The front end of a linear module shows a bearing block and a screw end. This part covers them and gives the module its face.

Datum: the base's front end (x), centre line (y), bed (z).

- Base end: 135 wide, walls up to z 48; M3 threads at y ±62.5, z 39.5 and y ±59.5, z 8.
- Base sides: a band sunk 0.5 from z 12.5 to 23; above z 44 they lean in by 30°; below z 6 they draw in to y ±66.5 at z 1.5 and y ±65 at z 0.
- Inside: a bearing block to x -10, 108 wide up to z 35, narrowing to 59 at z 69.5; screw end to x -7.
- Top cover: 109 wide, z 61 to 73.5, front end at x -6; its sawn length varies by a few tenths.
- Slots in both base sides at z 29 take square nuts, 5.5 wide. These must go in with this part fitted.
- Tooling passes at z 78.
- No load but knocks; indoor use.
- 1,000 a year; a small, simple tool is acceptable.

A hollow, rounded shell in this number suits a two-plate injection mould. The material is ABS, with 2.5 mm walls, thinned to 2 along the sunk band and to 1.7 at the front's sunk panel. Everything pulls along x, so no slides are needed: the sides have 2.5° of draft and the ribs 0.6°.

The cap is 29.5 deep, with a gently domed front and R10 edges, and leaves room for the block and screw end. Four M3 x 25 screws sit in recesses; their seats are 18 from the rim and 2 thick, cored from behind to avoid thick spots.

At each side a notch in the rim, 10.5 long, opens the way to the nut slots. The mould's halves shut on each other there, so its faces lean 3°. The notch is 7 high at the rim and still 6.4 at 5.5 mm in, so the nut passes.

The step under the top cover leaves 0.4 of play for the cover's sawn length.

CAD program (build123d, mm):

```python
"""Front cap. Moulded shell, pulled along X. Origin: the rim, on the screw's axis, 36 above the bed."""

from functools import cache
from math import radians, sin, tan
from build123d import *

CLEAR = {3: 3.4, 4: 4.5, 5: 5.5, 6: 6.6}
EDGE = 0.5
SCREW_Z = 36
BASE_W = 135
SHOULDER_Z = 44
FOOT_OUT = 65
FOOT_H = 1.5
BILGE_Z = 6
BAND_Z0, BAND_Z1, BAND_DEPTH = 12.5, 23, 0.5
SLOT_Z = 29
SLOT_DEPTH = 5.5
PORT_HIGH, PORT_LOW = (62.5, 39.5), (59.5, 8)
COVER_X = -6
COVER_Z0 = 61
TOP_Z = 73.5
COVER_PLAY = 0.4  # at the cap, for the sawn length
CAP_DEPTH, CAP_CROWN_R, CAP_CROWN_Z, CAP_EDGE_R, CAP_DRAFT, CAP_SOLE_DRAFT = 29.5, 450, 38, 10, 2.5, 5
CAP_CROWN_AT = (CAP_CROWN_R - CAP_DEPTH, 0, CAP_CROWN_Z - SCREW_Z)
CAP_Z0, CAP_BILGE_Z, CAP_EAVE, CAP_TOP_W, CAP_RIDGE_R, CAP_EAVE_R = 0.4, 2, (53, 69), 67, 10.5, 5
CAP_OVERRUN = 0.1  # the edge's round and the bilge meet the next face at a slight angle
CAP_RECESS_D, CAP_SEAT, CAP_NOTCH_L, CAP_NOTCH_H = 7, 18, 10.5, 7
CAP_PANEL_W, CAP_PANEL_Z, CAP_PANEL_R, CAP_PANEL_DEPTH = 40, 11.5, 6, 0.8
CAP_RIB_SPAN, CAP_RIB_L, CAP_RIB_Z, CAP_RIB_T, RIB_DRAFT = 91, 24.5, 0.3, 1.5, 0.6
CAP_WALL, CAP_SEAT_T, CAP_POCKET_R, CAP_RIB_H = 2.5, 2, 3, 3
CAP_INSIDE_R, CAP_ROOT_R, CAP_STEP_R = 1.5, 0.8, 0.4  # inside corners between walls, at ribs and in shallow steps
SHUT_OFF = 3  # the nuts' notches and the step under the cover lean, as the mould's halves shut on each other there
CREASE_ANGLE = 20  # faces that meet more steeply are blended
SIDES = (-1, 1)
DOWN = (Align.CENTER, Align.CENTER, Align.MAX)
STANDING = (Align.CENTER, Align.MIN)


def rear_face(x=0, z=0):
    """Plane that looks along +X, drawn in Y and height, on a piece whose origin is at height z."""
    return Plane((x, 0, -z), x_dir=(0, 1, 0), z_dir=(1, 0, 0))


def front_face(x=0, z=0):
    """The same, looking along -X."""
    return Plane((x, 0, -z), x_dir=(0, -1, 0), z_dir=(-1, 0, 0))


def both_sides(*half):
    return [*half, *((-y, z) for y, z in reversed(half))]


def drill(d, depth):
    Cylinder(d / 2, depth, align=DOWN, mode=Mode.SUBTRACT)


def creases(part):
    """A part's sharp edges, but for those in the cap's rim."""
    normals = {}
    for face in part.faces():
        for edge in face.edges():
            normals.setdefault(edge, []).append(face.normal_at(edge @ 0.5))
    return ShapeList(edge for edge, pair in normals.items() if edge.center().X < -EDGE and pair[0].get_angle(pair[-1]) > CREASE_ANGLE)


@cache
def cap_form(inset):
    """The cap's body, smaller by inset all round; the outermost keeps its eaves sharp for a tighter round."""
    rim = front_face(0, SCREW_Z)
    with BuildPart() as form:
        with BuildSketch(rim):
            Polygon(*both_sides((BASE_W / 2, CAP_Z0), (BASE_W / 2, SHOULDER_Z), CAP_EAVE, (CAP_TOP_W / 2, TOP_Z)), align=None)
            if inset:
                offset(amount=-inset, kind=Kind.INTERSECTION)
        extrude(amount=CAP_DEPTH + 1)
        draft(form.faces().filter_by(Axis.X, reverse=True).sort_by(Axis.Z)[1:], rim, CAP_DRAFT)
        draft(form.faces().sort_by(Axis.Z)[0], rim, CAP_SOLE_DRAFT)
        _, shoulders, eaves, top = ShapeList(e for e in form.edges() if e.bounding_box().size.X > CAP_DEPTH).group_by(Axis.Z, tol_digits=2)
        fillet(shoulders + top + (eaves if inset else []), CAP_RIDGE_R - inset)
        with Locations(CAP_CROWN_AT):
            Sphere(CAP_CROWN_R - inset if inset else CAP_CROWN_R + CAP_OVERRUN, mode=Mode.INTERSECT)
        crown = form.faces().filter_by(GeomType.SPHERE)[0]
        fillet(crown.edges().sort_by(Axis.Z)[1:], CAP_EDGE_R - inset)
    return form.part


@cache
def cap_outside():
    """The cap before it is hollowed: all that the mould's cavity forms."""
    rim = front_face(0, SCREW_Z)
    with BuildPart() as cap:
        add(cap_form(0))
        with Locations(CAP_CROWN_AT):
            Sphere(CAP_CROWN_R, mode=Mode.INTERSECT)
        fillet([eave for eave in creases(cap.part) if eave.center().Z > 0], CAP_EAVE_R)
        # Two ribs level the drafted underside
        with BuildSketch(rim), Locations(*both_sides((CAP_RIB_SPAN / 2, CAP_Z0))):
            Rectangle(CAP_RIB_T, 2 * CAP_RIB_H)
        extrude(amount=CAP_RIB_L, taper=RIB_DRAFT)
        fillet([root for root in cap.edges(Select.NEW) if root.length > CAP_RIB_L / 2], CAP_ROOT_R)
        split(bisect_by=Plane((0, 0, CAP_RIB_Z - SCREW_Z), z_dir=(sin(radians(RIB_DRAFT)), 0, 1)))
        # The lower edges follow the base's
        lean, rise = tan(radians(CAP_DRAFT)), tan(radians(CAP_SOLE_DRAFT))
        for way in SIDES:
            with BuildSketch(rear_face(1, SCREW_Z)):
                with BuildLine():
                    bilge = ThreePointArc((way * (FOOT_OUT - EDGE), 0), (way * (FOOT_OUT + FOOT_H), CAP_BILGE_Z), (way * (BASE_W / 2 + CAP_OVERRUN), BILGE_Z))
                    Polyline(bilge @ 1, (way * BASE_W, BILGE_Z), (way * BASE_W, 0), bilge @ 0)
                make_face()
            extrude(amount=CAP_DEPTH, dir=(-1, -way * lean, rise), mode=Mode.SUBTRACT)
        with BuildPart(mode=Mode.SUBTRACT) as band:  # the base's band runs on round the cap
            with BuildSketch(Plane.XZ), Locations((0, (BAND_Z0 + BAND_Z1) / 2 - SCREW_Z)):
                Trapezoid(BAND_Z1 - BAND_Z0 + EDGE, 2 * CAP_DEPTH + 1, 90 - RIB_DRAFT, rotation=-90)
            extrude(amount=BASE_W, both=True)
            add(cap_form(BAND_DEPTH), mode=Mode.SUBTRACT)
            fillet([root for root in band.edges(Select.NEW) if root.center().X < -EDGE], CAP_STEP_R)
        with BuildPart(mode=Mode.SUBTRACT) as panel:  # sunk panel
            with BuildSketch(rim.offset(CAP_DEPTH)):
                RectangleRounded(CAP_PANEL_W, 2 * CAP_PANEL_Z, CAP_PANEL_R)
            extrude(amount=-CAP_EDGE_R)
            with Locations(CAP_CROWN_AT):
                Sphere(CAP_CROWN_R - CAP_PANEL_DEPTH, mode=Mode.SUBTRACT)
            fillet(panel.faces().filter_by(GeomType.SPHERE)[0].edges(), CAP_STEP_R)
        with BuildPart(mode=Mode.SUBTRACT) as recesses:  # for the screws' heads
            with BuildSketch(rim.offset(CAP_SEAT)), Locations(*both_sides(PORT_HIGH, PORT_LOW)):
                Circle(CAP_RECESS_D / 2)
            extrude(amount=CAP_DEPTH - CAP_SEAT, taper=-RIB_DRAFT)
            fillet(recesses.edges().group_by(Axis.X)[-1], CAP_STEP_R)
        with Locations(rim.offset(CAP_SEAT)), Locations(*both_sides(PORT_HIGH, PORT_LOW)):
            drill(CLEAR[3], CAP_SEAT_T + CAP_ROOT_R)
    return cap.part


def cap_rooms(grow):
    """Three rooms against a side wall, larger by grow: behind the upper screw's seat, the lower one's, and the nuts' notch."""
    r, floor_z = CAP_RECESS_D / 2, SLOT_Z - CAP_NOTCH_H / 2
    with BuildSketch() as upper, Locations((PORT_HIGH[0] - r - grow, PORT_HIGH[1])):
        SlotOverall(CAP_DEPTH, 2 * (r + grow), align=(Align.MIN, Align.CENTER))
    with BuildSketch() as lower, Locations((PORT_LOW[0] - r - grow, PORT_LOW[1] + r + grow)):
        RectangleRounded(CAP_DEPTH, CAP_DEPTH, r + grow, align=(Align.MIN, Align.MAX))
    with BuildSketch() as pocket, Locations((PORT_HIGH[0] - r - grow, floor_z - grow)):
        RectangleRounded(CAP_DEPTH, PORT_HIGH[1] - r - CAP_RIB_T - floor_z + 2 * grow, CAP_POCKET_R + grow, align=Align.MIN)
    return upper.sketch, lower.sketch, pocket.sketch


@cache
def cap_hollow():
    """All that the mould's core forms: the room round the bosses, their cored backs, the nuts' pockets and the step under the cover."""
    rim, boss_r = front_face(0, SCREW_Z), CAP_RECESS_D / 2 + CAP_RIB_T
    walls, rooms = cap_rooms(CAP_RIB_T), cap_rooms(0)
    with BuildPart() as bosses:
        with BuildSketch(rim) as outline:
            add(walls)
            fillet(outline.vertices().sort_by_distance((PORT_HIGH[0] - boss_r, PORT_HIGH[1] - boss_r))[0], CAP_INSIDE_R)
            mirror(about=Plane.YZ)
        extrude(amount=CAP_DEPTH, dir=rim.z_dir, taper=-RIB_DRAFT)
        for room, depth in zip(rooms, (CAP_SEAT - CAP_SEAT_T, CAP_SEAT - CAP_SEAT_T, CAP_DEPTH)):
            with BuildSketch(rim):
                add(room)
                mirror(about=Plane.YZ)
            extrude(amount=depth, dir=rim.z_dir, taper=RIB_DRAFT, mode=Mode.SUBTRACT)
    with BuildPart() as hollow:
        add(cap_form(CAP_WALL))
        fillet(creases(hollow.part), CAP_INSIDE_R)
        add(bosses.part, mode=Mode.SUBTRACT)
        fillet(creases(hollow.part), CAP_ROOT_R)
        with BuildPart() as notches:  # they let nuts into the base's slots, from the pockets' floors
            with BuildSketch(rim), Locations(*both_sides((BASE_W / 2, SLOT_Z))):
                Rectangle(2 * SLOT_DEPTH, CAP_NOTCH_H)
            extrude(amount=CAP_NOTCH_L, taper=SHUT_OFF)
            fillet(notches.edges().group_by(Axis.X)[0].filter_by(Axis.Y), CAP_ROOT_R)
        with BuildPart() as step:  # under the top cover
            with BuildSketch(rear_face(COVER_X - COVER_PLAY, SCREW_Z)), Locations((0, COVER_Z0 - EDGE)):
                Rectangle(BASE_W, TOP_Z - COVER_Z0 + 2 * EDGE, align=STANDING)
            extrude(amount=COVER_PLAY - COVER_X, taper=-SHUT_OFF)
            fillet(step.edges().group_by(Axis.X)[0].filter_by(Axis.Y), CAP_STEP_R)
    return hollow.part


with BuildPart() as cap:
    add(cap_outside())
    add(cap_hollow(), mode=Mode.SUBTRACT)

result = cap.part
```
